- Job: holds one end bearing of a worm in a robot arm's joint drive. A worm has one at each end, facing opposite ways.
- Datum: the worm's axis, at the bearing's inner side face.
- Bearing: angular contact 7202, 15 x 35 x 11 mm, reaching 11 mm outward from the datum. At one end of the worm its shaft runs on through.
- Mounting plate: flat, aluminium, 8 or 12 mm thick, its face 22 mm from the axis and parallel to it.
- Worm wheel: 102.5 mm over its tips and 20 mm wide, its mid-plane level with the worm's axis. Its centre is 46 mm inward and 62.5 mm to one side, the side depending on which end the part serves.
- Load: up to 6.3 kN of thrust outward along the axis.
- Backlash and end play are set at assembly, and must then stay put.
- Grease inside, no water.
- 24 a year.

The thrust decides this part. The bearing goes in from the inner face and pushes against a 5 mm shoulder with a 29 mm bore, so no retaining ring carries load.

I mill it from 6061 bar, since 24 a year pay for a drilling jig but no casting pattern. Two M6 screws in 6.6 mm holes let the block shift while the mesh is set. Then two 6 mm dowels, reamed through block and plate together, fix it. They carry 6.3 kN at 112 MPa in shear.

The thrust acts 22 mm above the plate and tries to tip the block over its outer edge. The screws stand 16 mm inward of that edge, so each sees about 4.3 kN.

The wheel's tips would touch the inner corner of the lug, so 2.5 x 2 mm is milled away there. Both sides get the cut, and one part fits either end.

The part in CadQuery (millimetres):

```python
"""Pillow block. Its screws' holes let backlash and end play be set; two dowels, reamed with the plate, then take the worm's thrust."""

import cadquery as cq

BOTH = (-1, 1)
CLEARANCE = {2.5: 2.9, 3: 3.4, 4: 4.5, 5: 5.5, 6: 6.6, 8: 9, 10: 11}
TIGHT = 0.012
DRIVEN = 0.02
LEAD_IN = 0.5

BEARING_OUTSIDE = 35
BEARING_WIDTH = 11
PILLOW_H = 22
PILLOW_SPAN = (-6, 16)
PILLOW_SCREWS = 25
PILLOW_FOOT = 34
PILLOW_FEET = [(x * PILLOW_SCREWS, 0) for x in BOTH]  # on a pillow block, well inward of the edge over which the worm's thrust would tip it
PILLOW_DOWELS = [(x, 10.5) for x, _ in PILLOW_FEET]

inner, outer = PILLOW_SPAN
half = PILLOW_SCREWS + 6
radius = 20.5
lug = PILLOW_H - PILLOW_FOOT
seat = (BEARING_OUTSIDE - TIGHT) / 2

# A round housing on two lugs; its foot is toward +y
base = cq.Workplane("XY", origin=(0, 0, inner))
housing = base.circle(radius).extrude(outer - inner)
pillow = (
    base.center(0, (lug + PILLOW_H) / 2)
    .rect(2 * half, PILLOW_FOOT)
    .extrude(outer - inner)
    .edges("|Z")
    .fillet(1)
    .union(housing)
    .edges("|Z")
    .edges(cq.selectors.BoxSelector((-radius, lug - 0.5, inner), (radius, lug + 0.5, outer)))
    .fillet(3.2)
)

# the wheel's rim passes these corners
corners = (
    base.pushPoints([(s * (PILLOW_SCREWS + 5.25), 0) for s in BOTH])
    .rect(3.5, 2 * (PILLOW_H + 1))
    .extrude(2)
)

# A bore for the bearing, with its lead-in
bore = (
    cq.Workplane("XZ")
    .polyline([
        (0, inner),
        (seat + LEAD_IN, inner),
        (seat, inner + LEAD_IN),
        (seat, BEARING_WIDTH),
        (29 / 2, BEARING_WIDTH),
        (29 / 2, outer),
        (0, outer),
    ])
    .close()
    .revolve(360, (0, 0, 0), (0, 1, 0))
)

lugs = cq.Workplane("XZ", origin=(0, lug, 0))
dowels = lugs.pushPoints(PILLOW_DOWELS).circle((6 - DRIVEN) / 2).extrude(-PILLOW_FOOT)
screws = lugs.pushPoints(PILLOW_FEET).circle(CLEARANCE[6] / 2).extrude(-40)

result = pillow.cut(corners).cut(bore).cut(dowels).cut(screws)
```
